A hose boom swivels on top of a cleaning robot. This part is its axle, and the water flows down through it. Heights are in mm from the top of the bridge plate.
- Bearings: two, 25 × 47 × 12, inner rings 32 mm outside, at -12 to 0 and -36.7 to -24.7. They go on from below.
- Boom's yoke: its underside at +10, 4.76 mm thick, with a 20.3 mm centre hole and four M5 holes on a 42 mm circle.
- Hose end: G1/4 stud, 9 mm long, from above.
- Water outlet: a fixed cap with a 12 mm bore from -42.7 to -58.7, sealed by a 9 × 1.5 O-ring.
- A parking plunger, 10 mm thick, stands beside it, 37 mm from the axis.
- Bridge plate: the spindle, already in its bearings and their housing, goes up through a 54.3 mm hole.
- Loads: 50 N down at 1.02 m out; or 1,600 N from a safety rope, 22 mm above the yoke's underside, level or, with the robot hanging, 70° up.
- 2.4 L/min at 4 bar, 150 a year.

The rope is the worst case. Its 1,600 N act 38 mm above the upper bearing's middle, so 61 N m bend the spindle there. In a 25 mm section with a 6 mm bore that is 40 MPa. Stainless 303 takes it, turns well and stands the water.

It is one piece, 71.7 mm long. A 31 mm shoulder sits on the upper bearing's inner ring, and a circlip groove below the lower one keeps the spindle in. With the robot hanging, the rope pulls the spindle up with 1,500 N; on the groove's 42 mm² wall that is 36 MPa, which it takes. The flange is 54 mm across, to pass the bridge plate's hole, clear of the plunger, and 8 mm thick for four M5 threads. A 20 mm spigot centres the yoke, and the G1/4 port is sunk into it.

The nose is 11.6 mm in the cap's 12 mm bore. The 0.2 mm a side keeps metal off metal when the boom pulls, and only the O-ring touches. It sits on 9.6 mm, squeezed by a fifth. In the 6 mm waterway the flow is 1.4 m/s.

CAD program (FreeCAD, mm):

```python
"""Spindle. It stands on its lower end at z = 0, which is 56.7 below the top of the bridge plate (TOWER_Z)."""

import math
import FreeCAD as App
import Part
from FreeCAD import Vector

THICK = 12.7
TOWER_Z = 425
HOUSING_H = 30
CAP_SPIGOT = 6
HOUSING_Z = TOWER_Z - THICK - HOUSING_H
BEARING_Z = HOUSING_Z + CAP_SPIGOT
SPINDLE_TOP, YOKE_PCD, YOKE_SPIGOT = TOWER_Z + 10, 42, (20, 5)  # bolt circle and spigot
Z = Vector(0, 0, 1)


def circle_of(pcd, count=4, start=45):
    return [(pcd / 2 * math.cos(a), pcd / 2 * math.sin(a)) for a in (math.radians(start + k * 360 / count) for k in range(count))]


def turned(profile):
    """A body of revolution about z from (radius, z) points."""
    points = [Vector(r, 0, z) for r, z in profile]
    return Part.Face(Part.makePolygon(points + points[:1])).revolve(Vector(0, 0, 0), Z, 360)


def bore(d, depth, x, y, z):
    """A round hole from the given place down along -z."""
    return Part.makeCylinder(d / 2, depth, Vector(x, y, z - depth))


def groove(d, z, width):
    """An outside groove round z, down to the diameter d."""
    return turned([(d / 2, z), (d / 2 + 3, z), (d / 2 + 3, z + width), (d / 2, z + width)])


NOSE_D, NOSE_L, WATERWAY = 11.6, 20, 6  # only the O-ring on the nose touches the union cap
RING_GROOVE, CLIP_GROOVE = (9.6, 5, 2), (23.9, NOSE_L - 1.5, 1.5)  # diameter, start, width: O-ring 9 x 1.5, DIN 471 circlip
SPINDLE_Z = BEARING_Z - NOSE_L
SPINDLE_FACE = SPINDLE_TOP - SPINDLE_Z
SPINDLE_L = SPINDLE_FACE + YOKE_SPIGOT[1]
SPINDLE = [(WATERWAY / 2, 0), (5.2, 0), (NOSE_D / 2, 2), (NOSE_D / 2, NOSE_L - 4.5), (12, NOSE_L - 4.5), (12.5, NOSE_L - 4), (12.5, TOWER_Z - SPINDLE_Z), (15.5, TOWER_Z - SPINDLE_Z), (15.5, SPINDLE_FACE - 8), (27, SPINDLE_FACE - 8),
           (27, SPINDLE_FACE - 0.5), (26.5, SPINDLE_FACE), (YOKE_SPIGOT[0] / 2, SPINDLE_FACE), (YOKE_SPIGOT[0] / 2, SPINDLE_L - 0.5), (YOKE_SPIGOT[0] / 2 - 0.5, SPINDLE_L), (WATERWAY / 2, SPINDLE_L)]
PORT = 13.16
PORT_CORE = 11.8
PORT_DEPTH = 11

spindle = turned(SPINDLE)
spindle = spindle.cut(groove(*RING_GROOVE))
spindle = spindle.cut(groove(*CLIP_GROOVE))
spindle = spindle.cut(bore(PORT, PORT_DEPTH, 0, 0, SPINDLE_L))
spindle = spindle.cut(bore(PORT_CORE, PORT_DEPTH + 3, 0, 0, SPINDLE_L))
for u, v in circle_of(YOKE_PCD):
    spindle = spindle.cut(bore(5, 8, u, v, SPINDLE_FACE))

result = spindle.removeSplitter()
Part.show(result)
```
